One of these shields the outer side of each rotor on a 46 g indoor toy quadcopter, so 400,000 are needed a year. It sits in a round recess on top of the rotor's pod, 12.6 mm across, round a fixed collar of 5.4 mm; the datum is the recess floor on the rotor axis, with x pointing outward along the aircraft's diagonal. A hole for a 1.4 mm screw lies at x = 4.5. Two grooves 2.1 mm wide leave the recess at 30° to either side of x, each set 1.5 mm off the radius, away from x. The blades sweep a radius of 37.5 mm, between 7 and 12.5 mm above the floor. In a bump at 1 m/s one guard may have to absorb 23 mJ, ideally without touching them. Children handle it, and it hangs in the rotor's downwash.

The guard has to be stiff, light and thin in the airstream. ABS is stiffer than polypropylene, and injection moulding forms the curved hoop and spokes in one piece.

The hoop covers 111° at a radius of 42 mm. At its middle it is 1.4 mm thick, which leaves 3.8 mm to the blade tips. Two spokes, 1.9 mm wide and 2.4 to 2.9 mm deep under the blades, stand on edge: that puts the material where it resists bending up and down, and blocks little air. They pass below the blades and rise steeply only outside them.

The 12.4 mm ring fits the recess, and the grooves keep the guard from turning on its single screw. Balls of 3.2 mm blunt the hoop's ends for small hands.

It doesn't reach the full target. I estimate contact with the blades at 0.55 to 0.65 m/s, and accept that rather than heavier spokes.

The model, in CadQuery:

```python
"""Guard. The origin is on the rotor axis, 20.5 mm below the recess floor."""

import math
import cadquery as cq

PLAY = 0.1  # a side, between moulded pieces that nest
GUARD_SCREW_HEAD = 2.7
GUARD_CLEAR = 1.6
BUSH_BOSS = 5.4
RING_D, RING_Z, RING_T, RING_SCREW, RING_STEP = 12.4, 20.5, 1.8, 4.5, (8.4, 0.8)  # the step inside its rim: diameter and depth
SPOKE_ANGLE, SPOKE_ASIDE, SPOKE_W, BALL_D = 30, 1.5, 1.9, 3.2
SPOKE_ROWS = [(4.6, 21.7, 2.1), (7.5, 22.1, 2.9), (20, 22.8, 2.8), (34, 24.1, 2.4), (38, 25.1, 2.6), (40.3, 27.2, 3.3), (42, 30.3, 3)]  # radius, z, height
HOOP_ROWS = [(0, 42, 28.6, 3.7, 1.4), (15, 42, 29, 3.7, 1.3), (32, 42.1, 31, 3.7, 1.3), (44, 41.7, 34.8, 2.8, 1.2), (55.5, 40.2, 39.6, 1.7, 1.2)]


def even(rows, count):
    """Rows at even steps, on curves that pass through the given ones and never overshoot them."""
    steps = [b[0] - a[0] for a, b in zip(rows, rows[1:])]
    rates = [[(v - u) / h for u, v in zip(a, b)] for a, b, h in zip(rows, rows[1:], steps)]
    slopes = [rates[0], *([2 * p * q / (p + q) if p * q > 0 else 0 for p, q in zip(a, b)] for a, b in zip(rates, rates[1:])), rates[-1]]
    out = []
    for i in range(count):
        s, k = i * sum(steps) / (count - 1), 0
        while k < len(steps) - 1 and s / steps[k] > 1:
            s, k = s - steps[k], k + 1
        t, h = s / steps[k], steps[k]
        out.append([(1 + 2 * t) * (1 - t) ** 2 * a + t * (1 - t) ** 2 * h * p + t * t * (3 - 2 * t) * b + t * t * (t - 1) * h * q for a, b, p, q in zip(rows[k], rows[k + 1], slopes[k], slopes[k + 1])])
    return out


def on_circle(radius, angle, z):
    """The point at an angle on a circle about z."""
    return (radius * math.cos(math.radians(angle)), radius * math.sin(math.radians(angle)), z)


def oval(radius, angle, z, width, height, radial):
    """An upright oval on a circle about z, facing along the radius or along the circle."""
    normal = on_circle(1, angle if radial else angle + 90, 0)
    plane = cq.Plane(origin=on_circle(radius, angle, z), xDir=(0, 0, 1), normal=normal)
    points = [(height / 2 * math.cos(k * math.pi / 6), width / 2 * math.sin(k * math.pi / 6)) for k in range(12)]
    return cq.Workplane(plane).spline(points, periodic=True, parameters=list(range(13)), makeWire=True).val()


HOOP = even([*((-angle, *rest) for angle, *rest in HOOP_ROWS[:0:-1]), *HOOP_ROWS], 17)
SPOKE = even(SPOKE_ROWS, 24)
BALLS = [on_circle(radius, angle, z) for angle, radius, z, *_ in (HOOP[0], HOOP[-1])]

hoop = cq.Workplane(obj=cq.Solid.makeLoft([oval(radius, angle, z, thick, high, False) for angle, radius, z, high, thick in HOOP]))
spoke = cq.Workplane(obj=cq.Solid.makeLoft([oval(radius, 0, z, SPOKE_W, high, True) for radius, z, high in SPOKE]))
spokes = [spoke.translate((0, way * SPOKE_ASIDE, 0)).rotate((0, 0, 0), (0, 0, 1), way * SPOKE_ANGLE) for way in (1, -1)]

step = (
    cq.Workplane("XY", origin=(0, 0, RING_Z + RING_T))
    .circle(RING_STEP[0] / 2)
    .extrude(-RING_STEP[1])
    .cut(
        cq.Workplane("XY", origin=(RING_SCREW, 0, RING_Z))
        .circle(GUARD_SCREW_HEAD / 2 + PLAY)
        .extrude(2 * RING_T)
    )
)
guard = (
    cq.Workplane("XY", origin=(0, 0, RING_Z))
    .circle(RING_D / 2)
    .circle(BUSH_BOSS / 2 + PLAY)
    .moveTo(RING_SCREW, 0)
    .circle(GUARD_CLEAR / 2)
    .extrude(RING_T)
    .cut(step)
    .union(spokes[0])
    .union(spokes[1])
    .union(hoop)
)
for ball in BALLS:
    guard = guard.union(cq.Workplane("XY", origin=ball).sphere(BALL_D / 2))

result = guard
```
